Background: a toy gripper has two mirrored jaws, driven by one rack between them. This part is the toothed core of a jaw.

Requirements, measured from the jaw's pivot:
- It turns on a 10 mm sleeve, in a layer 6.8 mm high.
- The rack has module 2 teeth at 20°, and its pitch line passes 16 mm from the pivot. It travels 6 mm, and the jaw must swing 21°.
- Rack force on each jaw is at most 50 N.
- The jaw curves forward on an 87 mm radius and is 18.5 mm wide. Two outer cheeks and a soft pad in this part's own layer complete it. 6 mm fasteners join the layers, and the pad begins 33° along the arc.
- When the jaw is open, a pull on it must not load the teeth. A fixed shoulder is available 23 mm behind the pivot and 4 mm outward.
- The same piece, turned over, must fit the other side. 200,000 a year.

Gear, jaw root and open stop all lie in one layer, so one flat piece can be all three. I laser-cut it from 6 mm birch plywood, which leaves 0.8 mm of the layer's height free and can be turned over for the other jaw.

The pitch radius is 16 mm, a 16-tooth gear, and 6 mm of rack turns it 21°. Only six teeth are cut; they cover the swing with some to spare. They are thinned by 0.25 mm, so that laser-cut wood doesn't bind. With 50 N at one tooth's tip, the 2.8 mm root sees 50 × 4.5 / 8.1 = 28 MPa. That is the part's weak point and needs a test.

A spur reaches 26 mm back and rests on the shoulder when the jaw is open, so an outward pull goes there and not into the teeth.

Forward, the piece follows the jaw's arc to 33°, with two 6.4 mm fastener holes. A rounded nose at its end keys the pad.

The part in CadQuery (millimetres):

```python
"""Sector. Origin at the pivot, the rack toward -Y. The spur is the open stop, so a pull on the jaw doesn't reach the teeth."""

from math import acos, cos, degrees, pi, radians, sin, tan
import cadquery as cq

PLAY = 0.3  # running fits, and the least play of a cut piece
END_PLAY = 0.5
THIN_PLY, THICK_PLY = 3, 6
BLOCK_X = 319
PAD_GAP = 9
BLOCK_SHOULDER_Y = 28
PIVOT_X, PIVOT_Y = 360, 24
SIDE_R = 8.5
SPACER_D = 10
MODULE, TEETH, PRESSURE_ANGLE, BACKLASH, TIP_R = 2, 16, 20, 0.5, 0.4
SECTOR_TEETH, FIRST_TOOTH = 6, -49.5  # degrees from the line of centres, jaws open
SPUR_L, SPUR_W = 26, 4.5  # the spur rests on the fixed shoulder when the jaw is open
JAW_R, JAW_LEAN, JAW_W = 87, 42, 18.5
RIVETS_AT = (17, 28, 68)
PAD_AT = 33
KEY_W, KEY_L = 13, 4  # the sector's round nose keys the pad
RIVET_HOLE = 6.4
PITCH_R = MODULE * TEETH / 2
ROOT_R = PITCH_R - 1.25 * MODULE
BLOCK_L = THIN_PLY + PAD_GAP + THICK_PLY
BLOCK_FRONT = BLOCK_X + BLOCK_L


def polar(r, angle, centre=(0, 0)):
    return (centre[0] + r * cos(radians(angle)), centre[1] + r * sin(radians(angle)))


def on_jaw(angle, outward=0):
    """A place on the jaw, so many degrees along its arc from the pivot."""
    return polar(JAW_R + outward, 180 - JAW_LEAN - angle, polar(JAW_R, -JAW_LEAN))


def jaw_band(start, end, proud=0):
    """The jaw's curved strip between two angles, wider on the inside by proud."""
    out, inner, middle = JAW_W / 2, -JAW_W / 2 - proud, (start + end) / 2
    return (
        cq.Workplane("XY")
        .moveTo(*on_jaw(start, inner))
        .threePointArc(on_jaw(middle, inner), on_jaw(end, inner))
        .lineTo(*on_jaw(end, out))
        .threePointArc(on_jaw(middle, out), on_jaw(start, out))
        .close()
        .extrude(THICK_PLY)
    )


def pad_key():
    return (
        cq.Workplane("XY")
        .moveTo(*on_jaw(PAD_AT, -KEY_W / 2))
        .threePointArc(on_jaw(PAD_AT + degrees(KEY_L / JAW_R)), on_jaw(PAD_AT, KEY_W / 2))
        .lineTo(*on_jaw(PAD_AT - 1))
        .close()
        .extrude(THICK_PLY)
    )


def gear_tooth():
    """An involute tooth that points along X, each flank as one arc, with a rounded tip."""
    base, tip = PITCH_R * cos(radians(PRESSURE_ANGLE)), PITCH_R + MODULE

    def involute(r):
        return tan(acos(base / r)) - acos(base / r)

    def flank(r, side):
        half = (pi * MODULE - BACKLASH) / 4 / PITCH_R + involute(PITCH_R) - involute(max(r, base))
        return polar(r, side * degrees(half))

    return (
        cq.Workplane("XY")
        .moveTo(*flank(ROOT_R - 1, -1))
        .lineTo(*flank(base, -1))
        .threePointArc(flank(PITCH_R + MODULE / 8, -1), flank(tip, -1))
        .lineTo(*flank(tip, 1))
        .threePointArc(flank(PITCH_R + MODULE / 8, 1), flank(base, 1))
        .lineTo(*flank(ROOT_R - 1, 1))
        .close()
        .extrude(THICK_PLY)
        .edges("|Z")
        .edges(">X")
        .fillet(TIP_R)
    )


rest, corner = BLOCK_SHOULDER_Y - PIVOT_Y, BLOCK_FRONT - PIVOT_X + END_PLAY
sector = (
    cq.Workplane("XY")
    .polyline([(0, -rest), (0, SIDE_R + 2), (1 - SPUR_L, rest + SPUR_W), (-SPUR_L, rest), (corner, rest)])
    .close()
    .extrude(THICK_PLY)
    .edges("|Z")
    .edges(cq.selectors.NearestToPointSelector((1 - SPUR_L, rest + SPUR_W, THICK_PLY / 2)))
    .fillet(2)
)
sector = sector.union(cq.Workplane("XY").circle(ROOT_R).extrude(THICK_PLY))

tooth = gear_tooth()
for i in range(SECTOR_TEETH):
    sector = sector.union(tooth.rotate((0, 0, 0), (0, 0, 1), FIRST_TOOTH - 90 + i * 360 / TEETH))

sector = sector.union(jaw_band(0, PAD_AT)).union(pad_key())

pivot_hole = cq.Workplane("XY").circle((SPACER_D + PLAY) / 2).extrude(THICK_PLY)
rivet_holes = (
    cq.Workplane("XY")
    .pushPoints([on_jaw(angle) for angle in RIVETS_AT[:2]])
    .circle(RIVET_HOLE / 2)
    .extrude(THICK_PLY)
)
result = sector.cut(pivot_hole).cut(rivet_holes)
```
